Design the clockwise propeller, seen from above, for a 59 g indoor quadcopter that hovers on four rotors, so each must lift 0.145 N in hover and about 0.2 N at full throttle. It goes on a plain 1.0 mm steel shaft that stands 5.7 mm above the motor can's top face; a bearing nose, 2.2 mm across, takes up the first 0.6 mm. The motor gives 1.1 mN·m at 34,000 rpm. Fixed hooks stand 24.5 mm from the axis, up to 8 mm above the can. Pupils push it on and pull it off without tools, crash it often, and must be able to tell it from the anticlockwise one. Two per aircraft make 40,000 a year.

Crashes decide the material: PP bends and springs back, and at 40,000 a year a mould pays. The diameter is 45 mm, which leaves 2 mm to the hooks.

The blade angle is 20 degrees at 6 to 9 mm radius and falls to 12.5 degrees at 21 mm, since the outer blade moves faster through the same downwash. Blades are 0.8 to 0.9 mm thick over most of their length, with 5 % camber and edges of 0.3 mm. They keep 85 % of their thickness to within 1.1 mm of the edge, so that the melt fills them. At 34,000 rpm a blade of about 0.1 g, centred 11 mm out, pulls with 14 N, some 3 MPa at the root.

The hub hangs 5.3 mm below the blades' root. Its blind bore has three flats, each 0.045 mm inside the shaft's surface, which crush on to the steel over nearly 4 mm. A cone at the mouth finds the shaft. One raised dot on each blade marks the hand.

The model, in build123d:

```python
"""Propeller A, clockwise seen from above. Its origin is the middle of the blades' root, 6.8 mm above the motor can's top face.

MOTOR_Z and PROP_Z are heights above the underside of the aircraft's landing pads.
"""

import math
from build123d import *

RIB_GRIP, RIB_RELIEF, LEAD_IN = 0.09, 0.1, 0.3      # moulded bores: overlap at the crush ribs, play between them, chamfer
MOTOR_Z = 16
CAN_H = 16.5
SHAFT_D = 1
SHAFT_OUT = 5.7
PROP_Z, PROP_R = 39.3, 22.5
HUB_D, HUB_LOW, HUB_TOP, HUB_PIP_D, HUB_PIP_H = 3.8, 5.3, 1.2, 2, 0.5
BLADE_LEAD = [(0, 2.6), (2, 2.8), (6.5, 4), (14, 3.5), (19.5, 2.7)]      # radius, edge
BLADE_TRAIL = [(19.5, -2.9), (14, -3.9), (7.5, -4.6), (2.5, -2.9), (0, -2.6)]
BLADE_TWIST = [(0, 0, 0.9), (3, 13, 0.9), (6, 20, 0.9), (9, 20, 0.9), (12, 18, 0.9), (15, 16, 0.85), (18, 14, 0.8), (21, 12.5, 0.8), (24, 11, 0.4)]
BLADE_CAMBER, BLADE_EDGE_T = 0.05, 0.3      # share of the chord; thickness of both edges
BLADE_TAPER, BLADE_FULL = 1.1, 0.85     # this far from an edge a blade has this share of its thickness, or the mould would not fill
BLADE_TRIM = 0.4                # the sections run this far past the edges
MARK_R, MARK_D, MARK_H, MARK_STEP = 4.5, 0.8, 0.25, 1.5
CLOCKWISE = -1
ON_FLOOR = (Align.CENTER, Align.CENTER, Align.MIN)
SIDES = (-1, 1)


def outline(corners):
    """A face through corners (x, y) or (x, y, radius)."""
    with BuildSketch(mode=Mode.PRIVATE) as sketch:
        with BuildLine():
            FilletPolyline([c[:2] for c in corners], radius=[c[2] if len(c) > 2 else 0 for c in corners], close=True)
        make_face()
    face = sketch.face()
    return face if face.normal_at().Z > 0 else -face


def blade_edge(edge, r):
    """Where a blade's edge lies at that radius."""
    points = sorted(edge)
    (r0, y0), (r1, y1) = next((pair for pair in zip(points, points[1:]) if pair[1][0] >= r), points[-2:])
    return y0 + (y1 - y0) * (r - r0) / (r1 - r0)


def blade_sections(hand):
    """From tip to tip: x, and the points (y, z of the camber line, thickness) across the blade."""
    sections = {}
    for r, angle, thick in BLADE_TWIST:
        lead, trail = blade_edge(BLADE_LEAD, r), blade_edge(BLADE_TRAIL, r)
        middle, chord, slope = (lead + trail) / 2, lead - trail, math.tan(math.radians(angle))
        full = chord / 2 - BLADE_TAPER
        flank = [(chord / 2 + BLADE_TRIM, BLADE_EDGE_T / 4), (chord / 2, BLADE_EDGE_T), (full, BLADE_FULL * thick), (full / 2, (3 + BLADE_FULL) / 4 * thick)]
        across = [(0, thick), *((side * v, t) for v, t in flank for side in SIDES)]
        for side in SIDES:
            sections[side * r] = sorted((side * hand * (middle + v), (middle + v) * slope - 4 * BLADE_CAMBER * v ** 2 / chord, t) for v, t in across)
    return sorted(sections.items())


def blade_skin(points, side):
    """The upper side (1), the lower side (-1) or the camber line (0) of a section."""
    return [(y, z + side * thick / 2) for y, z, thick in points]


hand = CLOCKWISE
marks = 1

lead, trail = ([(r, hand * y) for r, y in edge] for edge in (BLADE_LEAD, BLADE_TRAIL))
shaft_top = MOTOR_Z + CAN_H + SHAFT_OUT - PROP_Z
with BuildPart() as part:
    for x, points in blade_sections(hand):
        with BuildSketch(Plane.YZ.offset(x)):
            with BuildLine():
                upper, lower = Spline(blade_skin(points, 1)), Spline(blade_skin(points, -1))
                Line(upper @ 0, lower @ 0)
                Line(upper @ 1, lower @ 1)
            make_face()
    loft()
    with BuildSketch(Plane.XY.offset(-HUB_LOW)):
        with BuildLine():
            for way in SIDES:
                flank = [(way * x, way * y) for x, y in [(-r, -y) for r, y in trail[:-1]] + lead]
                edge = Spline(flank)
                turned = [(-x, -y) for x, y in flank]
                back = Spline(turned, mode=Mode.PRIVATE)
                Spline(edge @ 1, (way * PROP_R, 0), back @ 0, tangents=(edge % 1, back % 0))
        make_face()
    extrude(amount=2 * HUB_LOW, mode=Mode.INTERSECT)
    with Locations([(side * (MARK_R + k * MARK_STEP), 0) for side in SIDES for k in range(marks)]):
        Cone(MARK_D / 2 + 0.1, MARK_D / 2, BLADE_TWIST[0][2] / 2 + MARK_H, align=ON_FLOOR)
    with BuildSketch(Plane.XZ):
        add(outline([(0, -HUB_LOW), (HUB_D / 2 - 0.4, -HUB_LOW, 0.2), (HUB_D / 2, 0), (HUB_D / 2 - 0.1, HUB_TOP, 0.5), (HUB_PIP_D / 2 + 0.1, HUB_TOP),
                     (HUB_PIP_D / 2 - 0.1, HUB_TOP + HUB_PIP_H, 0.2), (0, HUB_TOP + HUB_PIP_H)]))
    revolve(axis=Axis.Z)
    with BuildSketch(Plane.XY.offset(-HUB_LOW)):      # blind bore whose three flats crush on the 1 mm shaft
        Circle((SHAFT_D + RIB_RELIEF) / 2)
        RegularPolygon((SHAFT_D - RIB_GRIP) / 2, 3, major_radius=False, mode=Mode.INTERSECT)
    extrude(amount=HUB_LOW + shaft_top, mode=Mode.SUBTRACT)
    with Locations((0, 0, -HUB_LOW)):
        Cone(SHAFT_D / 2 + LEAD_IN, 0, SHAFT_D / 2 + LEAD_IN, align=ON_FLOOR, mode=Mode.SUBTRACT)

result = part.part
```
